The mower's sheet-steel fuel tank stands above a frame beam on two feet. Each foot meets an upright post on the beam. Design the foot.

Measure down from the tank's floor. The post is 56 mm wide and 8 mm thick, and its top is 12 mm down. It has two M8 threads: one 32 mm down and 11 mm to the right of its middle, the other 48 mm down and 11 mm to the left. The beam's top is 72 mm down. Your piece lies against the post's front face.

Tank, fuel and what stands on top weigh about 9.5 kg. Allow for shocks of 5 g, so roughly 250 N on each foot, with the weight acting some 9 mm behind it. The tank's top is tied to the control box separately. Fit and removal are from the front. The floor is only 1.5 mm thick and must not leak.

Nothing may pierce the tank, so the foot is a flat tab, welded to the floor by its square upper edge and bolted to the post below.

It is 56 mm wide, like the post, which gives the thin floor a long weld. It is 62 mm high and stops 10 mm above the beam, so the post's bolts and not the tab's lower edge set the tank's height. The lower corners are rounded by 5 mm.

Two 9 mm holes match the post's threads. They leave an M8 bolt 1 mm of play, which takes up the error between two welded assemblies.

The thickness is 4 mm. The load bends it with 250 × 9 = 2,250 N mm over 125 mm³ beside a bolt hole, or 18 MPa. Laser-cut S235 welds well to the tank and needs no tool.

The part in build123d (millimetres):

```python
"""Tank tab. Heights run up from the beam's top, z = 0; the tank's floor is z = 72. The front face is y = 0."""

import math
from build123d import *

TUBE = 50
FRAME_Z = 347
FRAME_TOP = FRAME_Z + TUBE / 2
TANK_FOOT = 444
TANK_POST_W = 56
TANK_TAB_T = 4
TANK_BOLTS = ((-11, 396), (11, 412))
CLEAR = {3: 3.4, 4: 4.5, 5: 5.5, 6: 6.6, 8: 9, 10: 11, 12: 13, 16: 17}


def rounded(points):
    """A closed outline through corners (u, v) or (u, v, radius)."""
    with BuildSketch() as outline:
        with BuildLine():
            for run in corner_runs([p[:2] for p in points], [p[2] if len(p) > 2 else 0 for p in points], True):
                Line(*run) if len(run) == 2 else ThreePointArc(*run)
        make_face()
    return outline.sketch


def corner_runs(points, radii, closed):
    """Lines (two points) and arcs (three) along a polyline with rounded corners."""
    points, corners = [Vector(p) for p in points], []
    for k, (p, r) in enumerate(zip(points, radii)):
        if not r:
            corners.append((p,))
            continue
        back, on = (points[k - 1] - p).normalized(), (points[(k + 1) % len(points)] - p).normalized()
        half = math.acos(back.dot(on)) / 2
        corners.append((p + back * r / math.tan(half), p + (back + on).normalized() * (r / math.sin(half) - r), p + on * r / math.tan(half)))
    lines = [(a[-1], b[0]) for a, b in zip(corners, corners[1:] + corners[:closed]) if (a[-1] - b[0]).length > 1e-6]
    return lines + [c for c in corners if len(c) == 3]


TANK_POST_HOLES = [(x, z - FRAME_TOP) for x, z in TANK_BOLTS]
width = TANK_POST_W
low = TANK_FOOT - FRAME_TOP
high = 10
holes = TANK_POST_HOLES
d = CLEAR[8]
thickness = TANK_TAB_T

with BuildPart() as flat:
    with BuildSketch(Plane.XZ):
        add(rounded([(-width / 2, min(low, high), 5 * (high < low)), (width / 2, min(low, high), 5 * (high < low)),
                     (width / 2, max(low, high), 5 * (high > low)), (-width / 2, max(low, high), 5 * (high > low))]))
        with Locations(*holes):
            Circle(d / 2, mode=Mode.SUBTRACT)
    extrude(amount=-thickness)

result = flat.part
```
